Cooled blocks on a laboratory deck collect condensation and the odd spill. Neither may run down to the thermoelectric elements underneath. A seal is needed between each block and the collar that clamps it.

Sizes are from the block's centre; heights from the top of its flange.

- Flange: 44 x 86 mm.
- The block's body rises from it, 30 x 76 mm with 4 mm corner radii.
- Collar: its window round the body is 30.6 x 76.6 mm. Its inner ceiling faces the flange at 1.6 mm when clamped. Its side walls enclose 44.4 x 86.4 mm.
- The whole clamping force, 800 N, passes through the seal and holds the block on its elements.
- The block runs at 4 °C in room air, for years.
- The seal must be replaceable when the collar is off.

600 pieces a year.

A flat ring does this job, cut by laser from 2 mm silicone sheet. At 600 a year it needs neither a mould nor a die. Silicone stays elastic in the cold and takes no harm from water.

In the 1.6 mm gap the ring is squeezed by 0.4 mm, or 20%. That closes the joint and evens out small errors of flatness between block and collar.

The opening is 31.2 x 77.2 mm, 0.6 mm clear of the body on each side, so the ring drops over it without stretching. It also lies 0.3 mm outside the collar's window, so the rubber is pressed across its full width. Outside it measures 37.6 x 83.6 mm. The rim is 3.2 mm wide, and has room to bulge before it meets the collar's walls.

The ring's area is about 700 mm², so 800 N gives 1.1 MPa. The silicone's hardness has to be chosen by test, so that this pressure gives the 20%.

The part in CadQuery (millimetres):

```python
"""Collar seal."""

import cadquery as cq

WELL_BODY = (15, 38)
COLLAR_SEAL = 2


def prism(body, margin):
    return (
        cq.Workplane("XY")
        .rect(2 * (body[0] + margin), 2 * (body[1] + margin))
        .extrude(COLLAR_SEAL)
        .edges("|Z")
        .fillet(4 + margin)
    )


def collar_seal(body):
    return prism(body, 3.8).cut(prism(body, 0.6))


result = collar_seal(WELL_BODY)
```
